Liquid spilled on a block of 24 sample tubes must not run between its plastic cover and the metal core beneath, from where it would reach the latch and the heated plate. The cover's underside stands 1.0 mm above the core's flat top, which measures 106 × 70 mm, and a rib of the cover leaves 108.1 × 72.1 mm round it; the tubes stand in six columns and four rows at 18 mm pitch, centred on the core, through 11.3 mm holes in the cover and well mouths of 12.1 mm, and six 6.5 mm bosses pass down at x 0 and ±36 mm, y ±18 mm from that centre. The seal works at 0 to 105 °C, meets water and 70% ethanol, and is needed 2,000 times a year.

One sheet that closes round all 24 wells and six bosses is simpler to fit than separate rings, and it leaves no gaps between them. I cut it from closed-cell silicone foam, which stands 105 °C and does not soak up the spill. A steel-rule die makes the outline and all holes.

The foam is 1.5 mm thick and is squeezed by a third in the 1.0 mm gap, so it also follows a cover that is not quite flat.

The well holes are 11.7 mm wide. Their edges stand 0.2 mm behind those of the cover's holes, so tubes do not rub on the foam, and they still reach past the rim of the wider well mouths. The boss holes are 7 mm, 0.25 mm clear all round.

The outline is 108 × 72 mm, 1 mm beyond the core's top on every side. That leaves 3.15 mm of foam outside the outer wells; cut flush with the core it would be 2.15 mm, a strip that tears easily when the sheet is handled.

The part in CadQuery (millimetres):

```python
"""Well seal. The centre of the core's top is at x = 0, y = -2; the seal's underside is at z = 0."""

import cadquery as cq

PLATE_W = 112
WELL_Y, WELL_PITCH = -2, 18
WELLS = [(WELL_PITCH * (i - 2.5), WELL_Y + WELL_PITCH * (j - 1.5)) for j in range(4) for i in range(6)]
CORE_L = 76
CORE_R = 4
CORE_LEDGE = 3
BOSS_BORE = 7
BOSSES = [(x, WELL_Y + y) for x in (-36, 0, 36) for y in (-18, 18)]
WELL_SEAL_T, WELL_SEAL_HOLE = 1.5, 11.7  # drawn free; it is squeezed by a third


def core_step(height, grow=0):
    """A plate with the outline of the core's top, wider by grow on every side."""
    inset = 2 * (CORE_LEDGE - grow)
    return (
        cq.Workplane("XY")
        .center(0, WELL_Y)
        .rect(PLATE_W - inset, CORE_L - inset)
        .extrude(height)
        .edges("|Z")
        .fillet(CORE_R + grow)
    )


result = (
    core_step(WELL_SEAL_T, grow=1)
    .faces(">Z")
    .workplane(origin=(0, 0, 0))
    .pushPoints(WELLS)
    .hole(WELL_SEAL_HOLE)
    .faces(">Z")
    .workplane(origin=(0, 0, 0))
    .pushPoints(BOSSES)
    .hole(BOSS_BORE)
)
```
